An oil damper brakes a circuit breaker at the end of its opening stroke, and this head on top of its rod takes the blow and then serves as the end stop. A hard steel roller, 18 mm in diameter and 25.6 mm long, comes down on it 1 to 2 mm off the rod's axis and drives it 7 mm, until it rests on the damper's cap with the roller's underside 12 mm above that cap. The 10 mm rod ends in a shoulder and an M6 stud 7 mm long, and the cap has a 10.3 mm bore and two 3 mm spanner holes 11.5 mm from the axis that should stay open. Up to 31 J arrive at each of 10,000 openings; the yearly need is 1,000.

A roller that lands on a flat touches it along a line, so the surface matters more than the bulk. 31 J over 7 mm is 4,400 N on average; on a line about 17 mm long under a 9 mm radius, that gives a contact pressure near 1,000 MPa. Soft C45 would dent, so the head is hardened to 45 HRC, then blackened.

It is a plain cylinder turned from bar, 18 mm across and 12 mm high. The height puts the roller where the breaker is fully open. The diameter gives a broad ring to land on round the cap's 10.3 mm bore, yet ends 1 mm short of the spanner holes.

The M6 hole comes from below and is 9.5 mm deep. That is more than the 7 mm stud needs, so the head seats on the rod's shoulder, and 2.5 mm of solid metal stays on top, which gives the roller an unbroken face.

CAD program (OpenSCAD, mm):

```openscad
// Damper head.

$fn = 96;

eps = 0.01;

ROLLER_D = 18;
DAMPER_HEAD_H = 12;
edge = 0.5;
bore_d = 6;
bore_depth = DAMPER_HEAD_H - 2.5;

// A cylinder up z, with a chamfer at both ends.
module chamfered_cylinder(d, h, edge) {
    r = d / 2;
    rotate_extrude()
        polygon([
            [0, 0],
            [r - edge, 0],
            [r, edge],
            [r, h - edge],
            [r - edge, h],
            [0, h]
        ]);
}

difference() {
    chamfered_cylinder(ROLLER_D, DAMPER_HEAD_H, edge);
    translate([0, 0, -eps])
        cylinder(d = bore_d, h = bore_depth + eps);
}
```
